We need the piece that ties a lifting column to the base of a palletizing station.
- Below it is a flat steel floor plate with four M10 threads on a 196 mm square.
- Above it stands an aluminium tube, 174 mm square with 11 mm walls. The tube has M10 threads on a 154 mm square, open at its lower end.
- Inside the tube a gearhead, 90 mm square, stands on the same face. Its M6 threads are on a 70 mm square, 14 mm deep.
- Everything is centred on the column's axis.
- The column brings down 640 N·m of bending and, when the arm brakes, 802 N·m of twist. Where it leaves the tube, the twist may not rely on screw friction. Four 6 mm dowels sit in the tube's walls, 81.5 and 60 mm from the axes, repeated each quarter turn.
- The column is put together aside and bolted in complete, from above.
- Dusty hall with some splashing; 400 a year.

Tube and gearhead are screwed on from below, and the finished column then goes onto a flat floor. So all eight of those screws are countersunk, and the four floor bolts sit outside the tube where a key reaches them from above. This gives a plate 230 mm square.

It is laser cut from S235, drilled and zinc plated. The thickness of 15 mm comes from the M10 countersinks, which go about 6 mm deep and leave 9 mm under the heads. Bending asks less: 640 N·m pulls hardest when the arm reaches out over a corner of the plate. One bolt then holds against the opposite corner's, 196 × √2 = 277 mm away, and takes 640 / 0.277 = 2,310 N.

Twist passes from the tube into the plate through the dowels. At 101 mm from the axis each takes 802 / (4 × 0.1012) = 1,980 N, or 70 MPa in shear. Their holes are reamed through the plate into the tube while both are screwed together, so all four share the load. Plate and tube stay a pair.

CAD program (CadQuery, mm):

```python
"""Column plate."""

import cadquery as cq

CLEAR = {2.5: 2.9, 3: 3.4, 4: 4.5, 5: 5.5, 6: 6.6, 8: 9, 10: 11, 12: 13.5, 16: 18}
SUNK_HEAD, SUNK_BY = 2.24, 0.25  # ISO 10642 head in diameters, and how far it lies under the face
COLUMN_DOWEL = (6, 20, 8)
COLUMN_PLATE, COLUMN_SCREWS = (230, 15), 196

GEARHEAD_SCREWS = 70
OUTER_PORT = 154  # pitch of the screw ports
OUTER_SCREW = 10
OUTER_DOWEL = (81.5, 60)  # one of four, at the end that carries the arm's torque


def countersunk(plate, pitch, d):
    """Four countersunk screw holes, with their heads in the underside."""
    return (
        plate.faces("<Z").workplane(origin=(0, 0, 0))
        .rect(pitch, pitch, forConstruction=True).vertices()
        .cskHole(CLEAR[d], SUNK_HEAD * d + 2 * SUNK_BY, 90)
    )


# A block that stands on the middle of its underside, with round upright edges.
foot = (
    cq.Workplane("XY")
    .box(COLUMN_PLATE[0], *COLUMN_PLATE, centered=(True, True, False))
    .edges("|Z").fillet(10)
)

foot = countersunk(foot, OUTER_PORT, OUTER_SCREW)
foot = countersunk(foot, GEARHEAD_SCREWS, 6)

foot = (
    foot.faces(">Z").workplane(origin=(0, 0, 0))
    .rect(COLUMN_SCREWS, COLUMN_SCREWS, forConstruction=True).vertices()
    .hole(CLEAR[10])
)

# Reamed through the end plate into its profile while the two are screwed together; they are marked, and stay a pair.
x, y = OUTER_DOWEL
dowel_points = [(x, y), (-y, x), (-x, -y), (y, -x)]
foot = (
    foot.faces(">Z").workplane(origin=(0, 0, 0))
    .pushPoints(dowel_points)
    .hole(COLUMN_DOWEL[0])
)

result = foot
```
